480 a year: the end fitting for the struts that brace the drone's arms. One design must serve both ends of all six struts.

The datum is the pivot. There the fitting joins a flat lug, 8 mm thick, with a 5.1 mm hole. The lug's furthest corner lies 16.1 mm from the pivot, and may point along the strut. On the other side, a tube of 14 mm bore and 16 mm outside diameter begins 27 mm from the pivot; it is bonded on, and has at least 170 mm of free bore.

The strut pulls with up to 1.7 kN and pushes with much less. The joint turns only while it is being assembled. It works outdoors, in rain and vibration.

The lug is flat and the tube is round, so I make a fork with a round stub. Both lie on one axis, which suits turning from 20 mm bar in 6061; the slot and flats are milled afterwards.

The slot is 8.2 mm wide, 0.1 clear of the lug on each side. It runs 19 mm past the pivot, so the lug's 16.1 mm corner stays free at any angle. Two flats, 16 mm apart, give the head and nut of an M5 screw a square seat and leave cheeks of 3.9 mm. At 1.7 kN the screw presses on them with 1,700 / (2 × 3.9 × 5) = 44 MPa.

A shoulder at 27 mm sets the tube's place. Beyond it the stub is 13.8 mm across and 20 long, with a 0.1 mm glue line. Its 830 mm² or so of glue carries 2 MPa. The fork is symmetrical, so it fits at either end.

The part in OpenSCAD (millimetres):

```openscad
// Stay fork.

$fn = 96;

GLUE = 0.1;  // bond line on the tubes
STAY_D = 16;
STAY_WALL = 1;
LUG_T = 8;
LUG_END = 8;
STAY_BOLT = 5.1;
FORK_D = 20;
FORK_FLATS = 16;
FORK_SLOT = 19;
FORK_SHOULDER = 27;
FORK_END = 47;
SPIGOT_D = STAY_D - 2 * STAY_WALL - 2 * GLUE;
SIDES = [1, -1];

// A cylinder from z0 to z1 with chamfered ends.
module chamfered(d, z0, z1, bottom = 0, top = 0) {
    r = d / 2;
    rotate_extrude()
        polygon(concat(
            [[0, z0]],
            bottom > 0 ? [[r - bottom, z0], [r, z0 + bottom]] : [[r, z0]],
            top > 0 ? [[r, z1 - top], [r - top, z1]] : [[r, z1]],
            [[0, z1]]
        ));
}

// A box centred in x and y, with its top at z = 0.
module box_down(size) {
    translate([-size[0] / 2, -size[1] / 2, -size[2]])
        cube(size);
}

difference() {
    union() {
        chamfered(FORK_D, -LUG_END, FORK_SHOULDER, bottom = 1, top = 1.5);
        // the spigot starts inside the body
        chamfered(SPIGOT_D, FORK_SLOT + 1, FORK_END, top = 0.8);
    }

    // slot for the lug
    translate([0, 0, FORK_SLOT])
        box_down([LUG_T + 0.2, 2 * FORK_D, 2 * FORK_SLOT]);

    // outer flats
    for (s = SIDES)
        translate([s * (FORK_FLATS + FORK_D) / 2, 0, FORK_SLOT])
            box_down([FORK_D, 2 * FORK_D, 2 * FORK_SLOT]);

    // bolt hole
    rotate([0, 90, 0])
        cylinder(d = STAY_BOLT, h = 2 * FORK_D, center = true);
}
```
